The finger carries the push of an actuator's rod down to a breaker's close lever. The rod is 20 mm in diameter, 74 mm off the door, and moves 50.8 mm.

Distances along the rod are from its tip. A cross hole takes up 3.3 to 9.7 mm, and the actuator's end cap stands at 26 mm when the rod is in. The finger must sit between them, be adjustable, and leave the rod undrilled. The lever takes 220 N, centred 55 mm behind the rod's axis toward the door. It is touched by a plastic shoe, 25.4 x 22 x 3 mm, held by two M3 screws 12.7 mm apart.

At full stroke the lever, 12 mm thick, must still fit in front of a fixed pin, so the shoe's face has to lie at least 15.3 mm from the tip. On its way the finger passes a slot 27 mm wide. Keep 4 mm clear of the door. 60 a year.

Only 16.3 mm of rod is free for the clamp, so the finger is 12.7 mm 6061 bar, with its front 11 mm from the rod's tip. A shoe on that front would stand at 8 mm and trap the lever against the pin. The lower part is therefore rebated by 8 mm, which puts the shoe's face at 16 mm.

The rebate leaves 4.7 mm of thickness. Where it begins in full, 220 N x 23 mm = 5 N m bends it by 54 MPa, which 6061-T6 takes well. An 8 mm radius leads into it.

The rod is gripped by a bore with a 1.5 mm slit and one M5 screw. That holds it by friction, without a hole in the rod, and lets it be moved at set-up.

A width of 25.4 mm passes the slot with 0.8 mm each side. The finger reaches 66 mm down from the axis and ends 8 mm off the door. Two M3 threads take the shoe.

CAD program (CadQuery, mm):

```python
"""Finger. The origin is on the rod's axis, in the front face, 11 mm from the rod's tip; y points away from the tip, z away from the door."""

import cadquery as cq

BOTH = (-1, 1)
CLEAR = {3: 3.4, 4: 4.5, 5: 5.5, 6: 6.6, 8: 9.0}
BAR = 12.7
LEAD_IN = 0.5
ROD_D = 20
FINGER_W = 25.4
FINGER_TOP = 20
FINGER_DROP = 66
FINGER_SLIT = 1.5
FINGER_BOLT_Z = 14.5
REBATE_Z, REBATE = -24, 8
SHOE_H = 22
SHOE_HOLES = [(s * 6.35, SHOE_H / 2) for s in BOTH]

finger = (
    cq.Workplane("YZ")
    .moveTo(0, FINGER_TOP)
    .lineTo(BAR, FINGER_TOP)
    .lineTo(BAR, -FINGER_DROP)
    .lineTo(REBATE, -FINGER_DROP)
    .lineTo(REBATE, REBATE_Z - REBATE)
    .tangentArcPoint((0, REBATE_Z), relative=False)
    .close()
    .extrude(FINGER_W / 2, both=True)
)

finger = finger.copyWorkplane(cq.Workplane("ZX", origin=(0, BAR, 0))).cskHole(
    ROD_D, ROD_D + 2 * LEAD_IN, 90
)

slit = cq.Workplane("XY").box(
    FINGER_SLIT, BAR, FINGER_TOP, centered=(True, False, False)
)
finger = finger.cut(slit)

finger = finger.copyWorkplane(
    cq.Workplane("YZ", origin=(FINGER_W / 2, BAR / 2, FINGER_BOLT_Z))
).hole(CLEAR[5])

finger = (
    finger.copyWorkplane(cq.Workplane("XZ", origin=(0, 0, -FINGER_DROP)))
    .pushPoints(SHOE_HOLES)
    .hole(3)
)

result = finger
```
